A small cart's frame is built from 15 × 15 mm T-slot profile, and we need a piece that keeps each front corner square. There the front rail butts against the inner side of the side rail, held by a single M3 screw along its axis, about which the joint could turn or rack. The top faces of both rails are flush and free. Measured from the frame's outer corner, each slot's centre line runs 7.5 mm in from the outer edge, and the slots take M3 nuts.  There is no steady load, only racking when the cart is knocked. Use is dry; 20 are needed a year, for left and right corners.

The piece has to tie two flush faces together, so a flat plate across the corner is enough, with one M3 screw into each slot. It is laser-cut from 2 mm 6061-T6 and tumbled.

The leg on the side rail is 30 mm long, the one on the front rail 46 mm. The two 3.4 mm holes are then about 34 mm apart. With one screw in each rail, the plate resists racking as a diagonal link between them. Its lever is the distance from the middle of the butt joint to the line through both holes, about 10 mm. Each hole lies on its slot's centre line, 8 mm from the end of its leg.

At their ends both legs have the rails' 15 mm width. The inner edge runs straight from one leg to the other, so the plate also spans the inside corner, where a plain L would bend. With no countersinks, the same piece turned over fits the opposite corner.

The part in CadQuery (millimetres):

```python
"""Gusset."""

import cadquery as cq

CLEAR = {2: 2.4, 3: 3.4, 4: 4.5, 5: 5.5, 6: 6.6}
RAIL = 15
GUSSET, GUSSET_SCREW = (30, 46, 2), (22, 38)  # along the side rail, along the front rail, thick

GUSSET_HOLES = [(GUSSET_SCREW[0], RAIL / 2), (RAIL / 2, GUSSET_SCREW[1])]

length, wide, thick = GUSSET
gusset = (
    cq.Workplane("XY")
    .polyline([(0, 0), (length, 0), (length, RAIL), (RAIL, wide), (0, wide)])
    .close()
    .extrude(thick)
    .edges("|Z exc (<X or <Y)")
    .fillet(2)
    .edges("|Z and (<X or <Y)")
    .fillet(1)
    .faces(">Z")
    .workplane(origin=(0, 0, 0))
    .pushPoints(GUSSET_HOLES)
    .hole(CLEAR[3])
)

result = gusset
```
